Inside a pipette's handle, one part holds the cylinder cone below and the volume counter above. Heights are from the cone's seat, in mm. Under the 1.8 mm piston, 0.1 mm of float costs 0.25 µL.

- Cone: M10 x 1 thread, 8 long, then an 8.6 mm pilot up to 11.
- Handle: 18.8 mm bore up to a shoulder at 10.5, then 17.9 mm, narrowing 0.02 a mm. A slot behind is 9 mm wide.
- A ring nut, 15.8 mm inside but 13.6 from 0 to 1.8, presses upward at 8.5 with about 100 N.
- Three counter rings, up to 15 mm across, turn between 26 and 47; their bores narrow from 10.6 to 10.2 mm.
- A 1.5 mm steel pin for pinions stands 9.8 behind the axis, free from 35.9 to 53. An acetal spring, 0.04 mm tight, is pressed down over its top 4.6 mm, which takes about 100 N.
- A 7.8 mm piston flange slides inside.
- Further back than 10.5, the room is 6.5 wide.
- Tips push with 20 N and pull with 25 N.
- 15 to 40 °C; 50,000 a year.

Float between cylinder and handle would show directly as a volume error, so this part is clamped. The clamp force lasts for years, which calls for a stiff plastic that creeps little: PBT with 30% glass, injection moulded.

- **Flange:** 18.7 mm across and 2 mm thick, gripped between the ring nut and the handle's shoulder. A flat on its rim keeps the gate's stub off the round part that centres it.
- **Second disc:** 17.45 mm across, about 15 mm higher. With the flange it keeps the body upright in the bore.
- **Key:** 8.8 mm wide, in the handle's slot, so that tightening the nut or the cone cannot turn the body.
- **Post:** tapered like the ring bores, with 0.1 mm of room a side and a wall of about 1 mm. The waist between the discs is slimmer than they are, which avoids a thick section.
- **Pin:** the plastic is moulded round its lowest 4.9 mm, in a pillar whose top carries the lower pinion. Alone, the pillar would hang on the second disc's rim by a neck 3 mm wide and 1.3 high, 1.2 mm from the pin's axis. Pressing the spring on with 100 N would bend that neck at about 140 MPa, and this plastic breaks at about 130. So a rib under the disc, 2 mm thick and 4 deep, runs from the waist to beneath the pillar's far side, and the neck sees about 11 MPa. The most is now at the waist, 3.6 mm from the pin's axis, where rib and disc are 6 mm deep together: about 30 MPa (100 x 3.6 / (2 x 6² / 6)), even if only a strip of the disc as thick as the rib helps.

CAD program (FreeCAD, mm):

```python
"""Inner body. Carries the counter on its post and the cone in its thread. Disc and deck centre it in the handle."""

import math

import FreeCAD as App
import Part
from FreeCAD import Vector

DRAFT = 0.01
SEAT = 2
DISC = 10.5
SHOULDER = 12.5
BORE_R = 8.95
DECK = 28
DISC_FLAT = 9
MODULE = 0.7
RING_TEETH = 20
PINION_TEETH = 8
AXLE_X = MODULE * (RING_TEETH + PINION_TEETH) / 2
AXLE_D = 1.5
AXLE = 33
AXLE_L = 22
HUB_R = 6
TEETH_H = 1.2
UNITS = 38.9
PINION = UNITS - TEETH_H + 0.2
POST_TOP = 49.2
POST_R = 5
CONE_D = 10
CONE_THREAD_L = 8


def outline(*points):
    """A face through points: (r, z) of a round piece."""
    corners = [Vector(r, 0, z) for r, z in points]
    return Part.Face(Part.makePolygon(corners + corners[:1]))


def bore_r(level):
    return BORE_R - DRAFT * (level - SHOULDER)


def make_axle():
    return Part.makeCylinder(AXLE_D / 2, AXLE_L)


disc, shoulder, deck, top, threaded = DISC - SEAT, SHOULDER - SEAT, DECK - SEAT, POST_TOP - SEAT, CONE_THREAD_L + 1.5
deck_r = bore_r(DECK) - 0.07
body = outline((CONE_D / 2, 0), (6.6, 0), (6.7, disc), (9.35, disc), (9.35, shoulder), (8.5, shoulder), (6.2, shoulder + 0.15), (6.2, deck - 2.15), (deck_r, deck - 2), (deck_r, deck - 0.6),
               (HUB_R, deck), (POST_R + DRAFT * (top - deck), deck), (POST_R, top), (4, top), (4.42, threaded), (CONE_D / 2, threaded)).revolve(Vector(0, 0, 0), Vector(0, 0, 1), 360)
body = body.cut(Part.makeBox(10, 40, top + 2, Vector(-DISC_FLAT - 10, -20, -1)))

# Key in the pinion slot, and the pillar that is moulded round the axle
corners = [Vector(x, y, disc) for x, y in ((8, -4.42), (10.4, -4.38), (10.4, 4.38), (8, 4.42))]
key = Part.Face(Part.makePolygon(corners + corners[:1])).extrude(Vector(0, 0, shoulder - disc - 0.1))
pillar_h = PINION - DECK + 1.9
pillar = Part.makeCone(1.9, 1.9 - pillar_h * math.tan(math.radians(0.6)), pillar_h, Vector(AXLE_X, 0, deck - 1.9))
# Rib under the deck that holds the pillar up while the click spring is pressed on the axle
corners = [Vector(x, y, z) for x, y, z in ((5.5, -1.06, deck - 6), (AXLE_X + 1.5, -1, deck - 5.9), (AXLE_X + 1.5, 1, deck - 5.9), (5.5, 1.06, deck - 6))]
rib = Part.Face(Part.makePolygon(corners + corners[:1])).extrude(Vector(0, 0, 4.5))
body = body.multiFuse([key, pillar, rib]).removeSplitter()
body = body.cut(make_axle().translated(Vector(AXLE_X, 0, AXLE - SEAT)))

result = body
Part.show(result)
```
